Between the gear deck and the bottom cover of a small servo, 15.5 mm apart and both 40.3 × 20.2 mm with 1 mm corners, a frame must hold the motor and carry off its heat, 3.1 W for long spells. Measured from the centre of its lower face, the motor's 17 mm can stands at y 10.8 through the full height, and an angle sensor, in a mounting up to 12.6 mm wide, hangs from above between y -18.1 and -1.1, beside a 3.6 mm post at (-6.8, -12.6). Four 2 mm screws pass at (±7.6, ±17.65); locating spigots of 3.65 × 0.9 mm enter from above at both corners with y -17.65, and from below at both corners with x -7.6. The yearly need is 20,000, and the outside is in view.

Everything except the spigots' sockets runs straight through, so the frame is a length of extrusion. Aluminium 6063-T6 extrudes well, conducts the motor's heat to the outer walls and takes a clean anodised finish.

A cradle bored to 17.1 mm surrounds the can with 0.05 mm of gap, since a wider air gap would hold back the heat. Its wall towards the sensor is 1.2 mm. Behind the motor the outer wall thins to 0.8 mm, because the can stands so near the end.

The rest is one open bay with 1.3 mm walls for the sensor.

The screws run in 2.6 mm channels that open through 2 mm throats into the bay or the cradle. Closed holes would need four slender cores in the die.

After sawing, three corners get sockets 3.8 mm wide and 1.2 mm deep: two on top and two below, with one corner used at both ends.

The model, in build123d:

```python
"""Middle case."""

from math import atan2, copysign, degrees
from build123d import *

LENGTH = 40.3
WIDTH = 20.2
CORNER_R = 1
MIDDLE_Z = 4.5
DECK_Z = 20
WALL = 1.3
SCREW_X, SCREW_Y = 7.6, 17.65
OUTPUT_Y = -9.6
MIDDLE_Y = OUTPUT_Y + 10.8
MOTOR_Y = MIDDLE_Y + 9.6
CRADLE_D = 17.1
CRADLE_WALL = 1.2
CHANNEL_D, CHANNEL_THROAT = 2.6, 2
SOCKET_D, SOCKET_H = 3.8, 1.2
PROFILE_R = 0.5
ON_FLOOR = (Align.CENTER, Align.CENTER, Align.MIN)
HANGING = (Align.CENTER, Align.CENTER, Align.MAX)
CORNERS = [(sx * SCREW_X, sy * SCREW_Y) for sy in (-1, 1) for sx in (-1, 1)]
LEAD_END = CORNERS[:2]  # the deck's two spigots; at the other end the motor sets it on the cradle
ONE_SIDE = CORNERS[::2]  # the bottom cover's two spigots, which let it on one way only


def corner_blocks(reach):
    """Four blocks that fill the case's corners, each to a radius round its screw."""
    with BuildSketch(mode=Mode.PRIVATE) as blocks:
        with GridLocations(2 * (SCREW_X + reach), 2 * (SCREW_Y + reach), 2, 2):
            RectangleRounded(4 * reach, 4 * reach, reach)
    return blocks.sketch


def at_walls(vertices, side=WALL):
    return [v for v in vertices if abs(v.X) > WIDTH / 2 - side - 0.01 or abs(v.Y) > LENGTH / 2 - WALL - 0.01]


def case_profile(cradle_d):
    """The extruded section: a bay for the electronics, the motor's cradle and four open screw channels."""
    with BuildSketch(mode=Mode.PRIVATE) as bay:
        with Locations((0, WALL - LENGTH / 2)):
            Rectangle(WIDTH - 2 * WALL, MOTOR_Y + LENGTH / 2 - WALL, align=(Align.CENTER, Align.MIN))
        with Locations((0, MOTOR_Y)):
            Circle(CRADLE_D / 2 + CRADLE_WALL, mode=Mode.SUBTRACT)
        add(corner_blocks(CHANNEL_D / 2 + CRADLE_WALL), mode=Mode.SUBTRACT)
        fillet(at_walls(bay.vertices()), PROFILE_R)
    with BuildSketch(mode=Mode.PRIVATE) as section:
        RectangleRounded(WIDTH, LENGTH, CORNER_R)
        add(bay.sketch, mode=Mode.SUBTRACT)
        with Locations((0, MOTOR_Y)):
            Circle(cradle_d / 2, mode=Mode.SUBTRACT)
        for x, y in CORNERS:
            with Locations((x, y)):
                Circle(CHANNEL_D / 2, mode=Mode.SUBTRACT)
            with Locations(Pos(x, y) * Rot(0, 0, degrees(atan2(copysign(MOTOR_Y, y) - y, -x)))):
                Rectangle(CHANNEL_D + CRADLE_WALL, CHANNEL_THROAT, align=(Align.MIN, Align.CENTER), mode=Mode.SUBTRACT)
    return section.sketch


height = DECK_Z - MIDDLE_Z
with BuildPart() as case:
    extrude(case_profile(CRADLE_D), height)
    # Sockets for the spigots of deck and bottom cover
    with Locations(*ONE_SIDE):
        Cylinder(SOCKET_D / 2, SOCKET_H, align=ON_FLOOR, mode=Mode.SUBTRACT)
    with Locations(*[(x, y, height) for x, y in LEAD_END]):
        Cylinder(SOCKET_D / 2, SOCKET_H, align=HANGING, mode=Mode.SUBTRACT)

result = case.part
```
